Ten porcelain bushings carry current through a substation's roof and transformer cover. In each, a brass M12 stem runs up through the porcelain, and a nut at the top draws it tight. This part goes between that nut and the rubber seal.
- The seal is a flat ring, Ø40 outside, 12 inside and 2.5 thick. It must be pressed evenly to 2.
- The smallest porcelain head is Ø44, with a bore of 13.
- The nut is 18 across flats and bears on top.
- Seven of the bushings are filled with oil. Air must escape along the stem when the nut is eased.
- The stem leaves at most 19 mm of height for this part.
- Current passes from the stem through the nut, not through this part.
- Some stand in the rain, others over warm oil.
- 3,000 a year.

The nut alone would press the seal only near the stem, because the rubber reaches 11 mm beyond its flats. A stiff ring spreads the force: Ø40 like the seal, and 8 thick under the nut. It also stays within the smallest porcelain head, Ø44.

Toward the edge the ring is bevelled from Ø28 on top down to a rim 3 thick. The flat of Ø28 still carries the whole nut, which is 21 over its corners.

The bore is 12.5 on a 12 mm stem. That gap of 0.25 all round lets the air out when the nut is eased during filling. Once the nut is tight, the seal below closes the path.

Brass is the stem's own metal, so the two don't corrode each other in the wet. It also cuts freely: the cap is turned, drilled and parted off bar, with no further finish. One size fits all ten bushings.

CAD program (CadQuery, mm):

```python
"""Stem cap."""

import cadquery as cq

STEM_CAP_D = 40
STEM_CAP_H = 8


def turned(points):
    """Revolves (r, z) points about z."""
    return cq.Workplane("XZ").polyline(points).close().revolve(360, (0, 0), (0, 1))


result = turned([(6.25, 0), (STEM_CAP_D / 2, 0), (STEM_CAP_D / 2, 3), (14, STEM_CAP_H), (6.25, STEM_CAP_H)])
```
